- The rod holds the two nylon plates of a sliding foot at a fixed distance, while a screw between them pushes one or the other with 0.3 N.
- Datum: the face of the lower plate's boss. The upper boss face must be held 6.6 mm above it.
- Lower hole: 0.85 mm, right through, 5.2 mm long. Two neighbouring rods end 7.8 mm below the datum, and this one should end level with them.
- Upper hole: 0.85 mm, blind, 3.6 mm deep.
- Assembly is by hand under a microscope, with no gauge for the spacing.
- Wet indoor use. Twenty a year.

With no gauge at assembly, the rod itself must set the distance. Its middle is 1 mm thick for exactly 6.6 mm, and both ends are 0.8 mm, so each plate is pushed on until it meets a shoulder.

The shoulders are only 0.1 mm high, but that is enough: outside the 0.85 mm hole each has 0.22 mm² of nylon to seat on at assembly. The screw pushes the plates apart, so its 0.3 N is held by the glue in the holes.

Hard-drawn 301 stainless wire is straight, stiff and safe in water. It is cut to 17.8 mm, and the ends are ground down, which leaves the shoulders square. The upper end is 3.4 mm long, 0.2 mm short of its hole's floor, so the shoulder always seats first. The lower end is 7.8 mm. Small chamfers start both ends in their holes.

The part in FreeCAD (millimetres):

```python
"""Tie rod. Both ends are ground down to a guide rod's size; the lower tip is at z = 0."""

import FreeCAD as App
import Part
from FreeCAD import Vector

LEAD_IN = 0.2  # here the gap between the rod's upper tip and the floor of its hole
SCREW_LENGTH = 12
SHIM_THICK = 0.3
END_PLAY = 0.3  # between milled seats; two glue lines take 0.1 of it, and 0.1 to 0.3 is left
CAGE = SCREW_LENGTH + 2 * SHIM_THICK + END_PLAY  # from seat to seat
SEAT_DEPTH = 0.15
OPENING = CAGE - 2 * SEAT_DEPTH  # between the printed faces
ROD_D, ROD_LENGTH, ROD_CHAMFER = 0.8, 18, 0.1
PLATE_THICK = 1.8
TIE_BOSS = 3
PAD_PLATE_Z = PLATE_THICK + OPENING
FOOT_ROD_Z = -3
ROD_FLOOR = FOOT_ROD_Z + ROD_LENGTH - PAD_PLATE_Z  # the guide rods stop on it, in the pad plate
TIE_D, TIE_SPAN = 1, OPENING - 2 * TIE_BOSS  # the tie rod's two shoulders space the plates
TIE_ENDS = (PLATE_THICK + TIE_BOSS - FOOT_ROD_Z, TIE_BOSS + ROD_FLOOR - LEAD_IN)

rod = Part.makeCylinder(ROD_D / 2, TIE_SPAN + sum(TIE_ENDS))
rod = rod.makeChamfer(ROD_CHAMFER, [e for e in rod.Edges if isinstance(e.Curve, Part.Circle)])
rod = rod.fuse(Part.makeCylinder(TIE_D / 2, TIE_SPAN, Vector(0, 0, TIE_ENDS[0])))

result = rod.removeSplitter()
Part.show(result)
```
